Two small gears run greased under an elbow joint, close to the user's sleeve and the arm's leads. Cover them and keep the grease in.

Datum: the pivot's middle, x outward, y rearward. The face you bolt to is 50 mm wide, with its rear rounded to R31 about y 10. The gears measure 20 mm over the teeth at (-7, 27) and 19 mm at (10.5, 21), and end 5.2 mm below that face. A wheel 8 mm wide, centred on x -7, dips 2 mm below the face between y -9.2 and 9.2.

M3 screws come up through your part at (-20.5, 20), (8, 36) and (21, 11). Two 2.5 mm dowels stand 2.5 mm out of the face at (-20.5, 13) and (20.5, -10). Two other M3 screw heads, 5.5 mm across at (±20, -18.5), must stay reachable with the cover on. Loads are only knocks. Two a year.

This is a shallow tray with a close-fitting room, milled from 6061-T6. Folded sheet could not follow the round rear or give the screws solid metal.

The room is the outline of a belt round both gears, 0.75 mm clear of the teeth, so little grease can wander off. It is 6 mm deep, which leaves 0.8 mm under the gears, with a 2 mm floor and 8 mm in all. A separate slot of 14.5 x 22 mm clears the wheel.

The rear follows the housing, and the thinnest side wall there is nearly 2 mm. The front stops at y -14. The two neighbouring screw heads begin at y -15.75, so they stay free for a key.

Three 3.4 mm holes pass the screws through the full depth. Blind 2.8 mm holes, 4 mm deep, clear the dowel ends. The lower edge has a 1 mm chamfer, as sleeves and leads rub there.

The model, in CadQuery:

```python
"""Gear pan. It covers the spur gears and keeps the grease in.

x and y are measured from the pivot's middle. z = 0 is the face the pan bolts to, 20 mm below the pivot, and z points up.
"""

import math
import cadquery as cq


def polar(r, angle):
    return r * math.cos(math.radians(angle)), r * math.sin(math.radians(angle))


DRUM_OFFSET = 10
DRUM_D = 62
DRUM_HALF = 25
ELBOW_MODULE = 1
ELBOW_TEETH = 42
ELBOW_WORM_D = 12
ELBOW_WORM_AT = (-7, (ELBOW_MODULE * ELBOW_TEETH + ELBOW_WORM_D) / 2)
ELBOW_MOTOR_AT = (10.5, 21)
PAN_DEPTH = 8
PAN_FLOOR = 2
PAN_FRONT = -14
PAN_CORNER = 3
PAN_EDGE = 1
SPUR_MODULE = 0.5
MOTOR_GEAR_TEETH = 36
WORM_GEAR_TEETH = 38
CHEEK_IN = 16
WHEEL_SLOT = (14.5, 26, 22)
WHEEL_SLOT_CORNER = 3.2
PAN_SCREWS = [(-20.5, 20), (8, 36), (21, 11)]
PAN_SCREW_HOLE_D = 3.4
WORM_CAP_DOWELS = [(-20.5, 13), (20.5, -10)]
DOWEL_HOLE_D = 2.8
DOWEL_HOLE_DEPTH = 4
DOWEL_HOLE_SINK = 3.4


def drum_plan(front, corner, depth):
    """The pan's outline from above: round behind, flat at the sides and in front."""
    shoulder = DRUM_OFFSET + math.sqrt((DRUM_D / 2) ** 2 - DRUM_HALF**2)
    return (
        cq.Workplane("XY")
        .moveTo(-DRUM_HALF, front)
        .lineTo(DRUM_HALF, front)
        .lineTo(DRUM_HALF, shoulder)
        .threePointArc((0, DRUM_OFFSET + DRUM_D / 2), (-DRUM_HALF, shoulder))
        .close()
        .extrude(-depth)
        .edges("|Z and <Y")
        .fillet(corner)
    )


def belt(p, r, q, s):
    """What a taut band encloses round two circles."""
    along = math.degrees(math.atan2(q[1] - p[1], q[0] - p[0]))
    lean = math.degrees(math.acos((r - s) / math.dist(p, q)))

    def on(centre, radius, angle):
        x, y = polar(radius, angle)
        return centre[0] + x, centre[1] + y

    return (
        cq.Workplane("XY")
        .moveTo(*on(p, r, along + lean))
        .threePointArc(on(p, r, along + 180), on(p, r, along - lean))
        .lineTo(*on(q, s, along - lean))
        .threePointArc(on(q, s, along), on(q, s, along + lean))
        .close()
    )


room_depth = PAN_DEPTH - PAN_FLOOR
gear_room = belt(
    ELBOW_WORM_AT,
    SPUR_MODULE * (WORM_GEAR_TEETH / 2 + 2.5),
    ELBOW_MOTOR_AT,
    SPUR_MODULE * (MOTOR_GEAR_TEETH / 2 + 2.5),
).extrude(-room_depth)

# Where the wheel dips into the pan.
wheel_slot = (
    cq.Workplane("XY")
    .center(-CHEEK_IN + WHEEL_SLOT[0] / 2, 0)
    .rect(WHEEL_SLOT[0], WHEEL_SLOT[2])
    .extrude(-room_depth)
    .edges("|Z")
    .fillet(WHEEL_SLOT_CORNER)
)

screw_holes = cq.Workplane("XY").pushPoints(PAN_SCREWS).circle(PAN_SCREW_HOLE_D / 2).extrude(-PAN_DEPTH)

# A blind hole with a countersunk mouth and room for the drill's point.
dowel_hole = (
    cq.Workplane("XZ")
    .polyline(
        [
            (0, 0),
            (DOWEL_HOLE_SINK / 2, 0),
            (DOWEL_HOLE_D / 2, -(DOWEL_HOLE_SINK - DOWEL_HOLE_D) / 2),
            (DOWEL_HOLE_D / 2, -DOWEL_HOLE_DEPTH),
            (0, -DOWEL_HOLE_DEPTH - 0.3 * DOWEL_HOLE_D),
        ]
    )
    .close()
    .revolve(360, (0, 0), (0, 1))
)

piece = (
    drum_plan(PAN_FRONT, PAN_CORNER, PAN_DEPTH)
    .faces("<Z")
    .edges()
    .chamfer(PAN_EDGE)
    .cut(gear_room)
    .cut(wheel_slot)
    .cut(screw_holes)
)
for x, y in WORM_CAP_DOWELS:
    piece = piece.cut(dowel_hole.translate((x, y, 0)))

result = piece
```
